This is the moving half of a small clamp that grips a spinous process up to 12 mm thick and carries a tracking target on it. It swings on a 4 mm pin, the datum, in a slot 8.2 mm wide; the fixed half's gripping face lies 5 mm to one side of the pin's axis and spans 23 to 35 mm below it. On the other side, 10 mm from the pin, an M4 screw presses down with 1,250 N, its tip 4.5 mm above the pin's axis when the two faces are parallel. The jaw must not slip on wet bone, is steam sterilised after each case, and is made 40 times a year.

The jaw is a bell crank: the screw pushes on its shoulder, the pin turns the push, and the foot closes on the bone. With levers of 10 and 29 mm, 1,250 N becomes 430 N at the bone.

A flat profile suits laser cutting, here from stainless 420, which hardens for the spikes and stands steam. The plate is ground to 8 mm, since rolled 8 mm plate can be thicker than the slot is wide. It runs in the slot with 0.2 mm of play, on a hole reamed 4.03 mm.

The gripping face lies 5 mm from the pin's axis, so parallel jaws stand 10 mm apart. Opened 10°, the gap at the top of the faces is 14 mm. Crossed 90° grooves, 1.8 mm deep at 4 mm pitch, leave six spikes with tips 0.4 mm wide, about 70 N on each.

The leg is most stressed above the spikes, where it is 8.5 × 8 mm. There 430 N on a 22 mm lever gives about 98 MPa. The shoulder is flat on top, so the screw's tip can slide as the jaw swings.

The part in build123d (millimetres):

```python
"""Clamp jaw, drawn with the two faces parallel. The pin's axis, the brief's datum, runs along z at x = 0, y = 35; the foot ends at y = 0."""

from collections import namedtuple
from build123d import *

class Sizes:
    """A group of named sizes."""

    def __init__(self, **sizes):
        self.__dict__.update(sizes)


CLAMP = Sizes(w=32, h=55, t=15, gap=15, throat=28, bridge=12, step=2, tip=3, pivot=35, lug=6.5, pin=(4, 14), fixings=(0, 10))
JAW = Sizes(t=8, play=0.2, pin_play=0.03, hub=4.5, screw=(4, 25), lever=10, range=[-10, 17.5])
SPIKES = Sizes(rows=3, pitch=4, pad=2.5, depth=1.8)
X = Vector(1, 0, 0)
Z = Vector(0, 0, 1)
Holes = namedtuple("Holes", "spots d depth blind tap tap_depth reamed sink step fine", defaults=(False, 0, 0, False, 0, None, 0))


def facing(point, way):
    """The place of a screw that goes in that way."""
    return Plane(point, z_dir=-way).location


def drill(*sets):
    """Cuts the holes from the part that is being built."""
    for h in sets:
        points = [(0, 0.01), (0, -h.depth - h.blind * h.d * 0.3), (h.d / 2, -h.depth)]
        wide, deep = (h.tap, h.tap_depth) if h.tap else h.step or (h.d, 0)
        if deep == h.depth:
            points[-1] = (wide / 2, -deep)
        elif deep:
            points += [(h.d / 2, -deep), (wide / 2, -deep)]
        points += [(wide / 2, (wide - h.sink) / 2), (h.sink / 2, 0), (h.sink / 2, 0.01)] if h.sink else [(wide / 2, 0.01)]
        tool = Solid.revolve(Face(Wire.make_polygon([(r, 0, z) for r, z in points])), 360, Axis.Z)
        add([tool.moved(facing(*spot)) for spot in h.spots], mode=Mode.SUBTRACT)


def section(points, plane=Plane.XZ):
    """A sketch through these corners."""
    with BuildSketch(plane) as sketch:
        with BuildLine():
            Polyline(*points, close=True)
        make_face()
    return sketch.sketch


def jaw_leg(side):
    """Corners of a leg, from the throat down over its pad and up its tapered back."""
    C, length = CLAMP, SPIKES.rows * SPIKES.pitch
    inner, pad = C.gap / 2, C.gap / 2 - SPIKES.pad
    return [(side * x, y) for x, y in ((inner, C.throat), (inner, length + SPIKES.pad), (pad, length), (pad, 0), (C.w / 2 - C.tip, 0), (C.w / 2, length))]


def spike_lines(side, t):
    """Roots of the crossed vee grooves that leave a pad as rows of spikes."""
    S, x = SPIKES, side * (CLAMP.gap / 2 - SPIKES.pad + SPIKES.depth)
    across = [((x, k * S.pitch, -2), (x, k * S.pitch, t + 2)) for k in range(S.rows + 1)]
    return across + [((x, -2, t / 2 + k * S.pitch), (x, S.rows * S.pitch + SPIKES.pad, t / 2 + k * S.pitch)) for k in (-1, 0, 1)]


def cut_spikes(side, t):
    for start, end in spike_lines(side, t):
        run = Vector(end) - Vector(start)
        vee = section([(0, 0), (SPIKES.pad, -SPIKES.pad), (SPIKES.pad, SPIKES.pad)], Plane(start, x_dir=-X * side, z_dir=run))
        extrude(vee, run.length, dir=run, mode=Mode.SUBTRACT)


def pivot_hole(t, d):
    return Holes([(Vector(0, CLAMP.pivot, t), -Z)], d, t, reamed=True)


def clamp_jaw():
    """The screw bears on its shoulder from above: 1 Nm closes the spikes with 430 N, on a spinous process of up to 14 mm."""
    C, r = CLAMP, JAW.hub
    corner = (-C.w / 2, C.pivot + r)
    with BuildSketch() as outline:
        with BuildLine():
            Polyline((0, C.pivot - r), *jaw_leg(-1), corner, (0, C.pivot + r))
            ThreePointArc((0, C.pivot + r), (r, C.pivot), (0, C.pivot - r))
        make_face()
        for point in (corner, jaw_leg(-1)[0]):
            fillet(outline.vertices().sort_by_distance((*point, 0))[0], 2.5)
    return outline.sketch, JAW.t, pivot_hole(JAW.t, C.pin[0] + JAW.pin_play)


outline, t, hole = clamp_jaw()
with BuildPart() as jaw:
    extrude(outline, t, dir=Z)
    cut_spikes(-1, t)
    drill(hole)

result = jaw.part
```
